On a pipe wrench, this spring pushes a rocking frame open with about 9 N at rest, against a second spring that pushes it shut. Its root lies 0.2 mm from a shoulder on a seat 10.5 mm long, on the edge of a 12 mm thick bar, held by a 3 mm pin with a 5.2 mm head; measured from the root along the seat, the pin is at 6 mm, and the tip presses on a ramp inside the frame at 40 mm, 4.5 mm out from the seat, where the ramp falls towards the seat at 15° and the frame's slot is 13 mm wide. As the frame rocks, the ramp drives the tip 3.3 mm inward or lets it out by 1.9 mm, and contact must never be lost; grit, water and oil are usual, and 20,000 a year are needed.

Strip is the natural form for a long, low spring in a 13 mm slot. I stamp it from 0.61 mm spring steel, 11 mm wide, and harden it after bending so that no forming stress stays in it.

From the seat it rises at 18°, then turns back by 26°, so that the last 10 mm slope down the same way as the ramp. The first bend is formed 5° further than it sits. Over the 26 mm to the tip, that is 2.3 mm of preload, more than the 1.9 mm the ramp retreats, so the tip stays in touch.

At rest the root sees 9 N × 27 mm on 0.68 mm³, about 360 MPa. Fully pressed in, I estimate 900, against a yield near 1,350. The leaf tapers from the first bend to 6 mm at the tip, where the moment is small. Both bends have a 5 mm inner radius, and the 3.4 mm hole lies clear of them.

CAD program (CadQuery, mm):

```python
"""Leaf spring."""

import math

import cadquery as cq

LEAF_T, LEAF_BEND_R, LEAF_CORNER, LEAF_HOLE = 0.61, 5, 1, 3.4
LEAF_W, LEAF_TIP_W = 11, 6  # it tapers from the first bend
LEAF_LEGS, LEAF_BENDS = (14, 17, 10), (18, -26)  # as it sits: the first bend is formed to 23; the last leg reaches into the frame
RIVET_AT = 6


def leaf_line(off=0):
    """Corners of the leaf's middle line, or of a line off to its upper side:
    along its seat, and out from it."""
    x, z, slope = 0, LEAF_T / 2, 0
    points = [(x, z + off)]
    for leg, bend, next_bend in zip(LEAF_LEGS, (0, *LEAF_BENDS), (*LEAF_BENDS, 0)):
        slope += bend
        x += leg * math.cos(math.radians(slope))
        z += leg * math.sin(math.radians(slope))
        half = next_bend / 2
        mitre = off / math.cos(math.radians(half))
        across = math.radians(slope + half)
        points.append((x - mitre * math.sin(across), z + mitre * math.cos(across)))
    return points


def bend_edge(point):
    """Selector of the edge across the leaf at a corner of its profile."""
    return cq.selectors.NearestToPointSelector((point[0], 0, point[1]))


bottom, top = leaf_line(-LEAF_T / 2), leaf_line(LEAF_T / 2)
leaf = (
    cq.Workplane("XZ")
    .polyline(bottom + top[::-1])
    .close()
    .extrude(LEAF_W, both=True)
)
# the first bend turns up, the second down
for inner, outer in ((top[1], bottom[1]), (bottom[2], top[2])):
    leaf = leaf.edges("|Y").edges(bend_edge(inner)).fillet(LEAF_BEND_R)
    leaf = leaf.edges("|Y").edges(bend_edge(outer)).fillet(LEAF_BEND_R + LEAF_T)

edge = [(0, LEAF_W / 2), (LEAF_LEGS[0], LEAF_W / 2), (leaf_line()[-1][0], LEAF_TIP_W / 2)]
plan = (
    cq.Workplane("XY")
    .polyline([(x, -y) for x, y in edge] + edge[::-1])
    .close()
    .extrude(LEAF_W, both=True)
    .edges("|Z")
    .edges("<X or >X")
    .fillet(LEAF_CORNER)
)
rivet_hole = (
    cq.Workplane("XY")
    .center(RIVET_AT, 0)
    .circle(LEAF_HOLE / 2)
    .extrude(LEAF_W, both=True)
)

result = leaf.intersect(plan).cut(rivet_hole)
```
